Three hubs on a punch press must be held on their shaft ends: a pinion, a flywheel and a brake drum. One retaining part should fit all three.

- Pinion and flywheel sit on 1:10 tapers and have to be drawn up tight. Their bores are 62 mm at the outer face, and the shaft ends 3 mm inside that face
- The drum slides onto a 60 mm seat; the shaft ends 1 mm inside its face. The part lies there in a round recess of 80 mm
- Keyways in the hubs reach up to 38 mm from the axis, at their corners
- Each shaft end is about 60 mm across and has a 9 mm centre hole in the middle, which must remain for later grinding
- Torque passes through the keys. Helical teeth push along the shaft with up to 2.6 kN
- Every stroke jolts the shafts, so nothing may work loose
- 180 a year, three to a press

With one plate for three shafts, the tightest place sets the diameter. The drum's recess is 80 mm, so I make the plate 78 mm. On every hub it bears on a ring about 8 mm wide, and it reaches 1 mm past the corners of the deepest keyway.

It is held by two M10 screws on a 40 mm circle. A single screw in the middle would take the place of the centre hole, and the plate could turn with it and loosen it. Two screws stop that.

The plate touches only the hub, since each shaft ends 1 to 3 mm short of the hub's face. Tightening the screws therefore draws the hub up its taper and never clamps the plate on the shaft. It also means that the plate has to bridge from the screws, 20 mm from the axis, to the edge of the bore at 31 mm. I use 10 mm of C45 for that, sawn from round bar, turned, drilled in a jig and blackened.

CAD program (CadQuery, mm):

```python
"""End plate."""

import cadquery as cq

END_BOLT_PITCH = 40
PLATE_T = 10
END_PLATE_D = 78
METRIC = {3: (0.5, 3.4, 5.5, 2, 2.4, (3.2, 7, 0.5)), 4: (0.7, 4.5, 7, 2.8, 3.2, (4.3, 9, 0.8)), 5: (0.8, 5.5, 8, 3.5, 4.7, (5.3, 10, 1)),
          6: (1, 6.6, 10, 4, 5.2, (6.4, 12, 1.6)), 8: (1.25, 9, 13, 5.3, 6.8, (8.4, 16, 1.6)), 10: (1.5, 11, 16, 6.4, 8.4, (10.5, 20, 2)),
          12: (1.75, 13.5, 18, 7.5, 10.8, (13, 24, 2.5)), 16: (2, 17.5, 24, 10, 14.8, (17, 30, 3)), 20: (2.5, 22, 30, 12.5, 18, (21, 37, 3)),
          24: (3, 26, 36, 15, 21.5, (25, 44, 4))}

result = (
    cq.Workplane("XY")
    .circle(END_PLATE_D / 2)
    .extrude(PLATE_T)
    .faces("<Z").edges().chamfer(0.5)
    .faces(">Z").edges().chamfer(2)
    .faces(">Z").workplane()
    .rarray(END_BOLT_PITCH, 1, 2, 1)
    .hole(METRIC[10][1])
)
```
